On top of a rover's steering housing sits a thin plastic cap. The housing has 16 mm holes near its corners for cables. Three of them stay unused and must be shut; the cap is to be held at the same places.

- Hole: 16 mm, through a roof 10 mm thick. Heights below are from the roof's upper face.
- The cap's M4 screw comes in level, 7 mm up, square to the hole's axis. Its head seats 11 mm from that axis, and it is 12 mm long.
- The cap's inner corner leaves a radius of 9.2 mm round the hole's axis.
- A moving cable coil starts 22 mm up.
- Loads: knocks on the cap only.
- Rain and mud outside.
- Needed: 240 a year.

One small turned part can both shut the hole and give the cap its thread. I turn it from 6061-T6 bar, which takes an M4 thread far better than the cap's plastic would.

The lower end is 15.9 mm across and 10 mm long. It fills the hole through the whole roof and leaves a gap of 0.05 mm all round for adhesive, which also seals it.

Above the roof the plug widens to 18 mm. The step sets its height, and the cap's corner still passes with 0.2 mm. It stands 14 mm high, well below the cable coil, with the M4 thread in the middle at 7 mm.

The thread goes right through. The screw's tip passes the axis by about 1 mm, so some 10 mm of thread holds, and either side can face the cap's corner.

The part in FreeCAD (millimetres):

```python
"""Cap plug."""

import FreeCAD as App
import Part
from FreeCAD import Vector

BOND = 0.05
BOX_H = 113
BOX_POCKET_H = 103
STEER_CABLE_HOLE = 16
CAP_SCREW_Z = 7


def disc(d, z0, z1):
    return Part.makeCylinder(d / 2, abs(z1 - z0), Vector(0, 0, min(z0, z1)))


def chamfer_rim(shape, z, size):
    """Chamfer the circular edge at height z."""
    rim = [e for e in shape.Edges if abs(e.CenterOfMass.z - z) < 0.001]
    return shape.makeChamfer(size, rim)


stem_z = BOX_POCKET_H - BOX_H
head_z = 2 * CAP_SCREW_Z

stem = chamfer_rim(disc(STEER_CABLE_HOLE - 2 * BOND, stem_z, 0), stem_z, 0.5)
head = chamfer_rim(disc(18, 0, head_z), head_z, 1)
plug = stem.fuse(head).removeSplitter()

screw_hole = Part.makeCylinder(4 / 2, 20, Vector(-10, 0, CAP_SCREW_Z), Vector(1, 0, 0))
plug = plug.cut(screw_hole)

result = plug
Part.show(result)
```
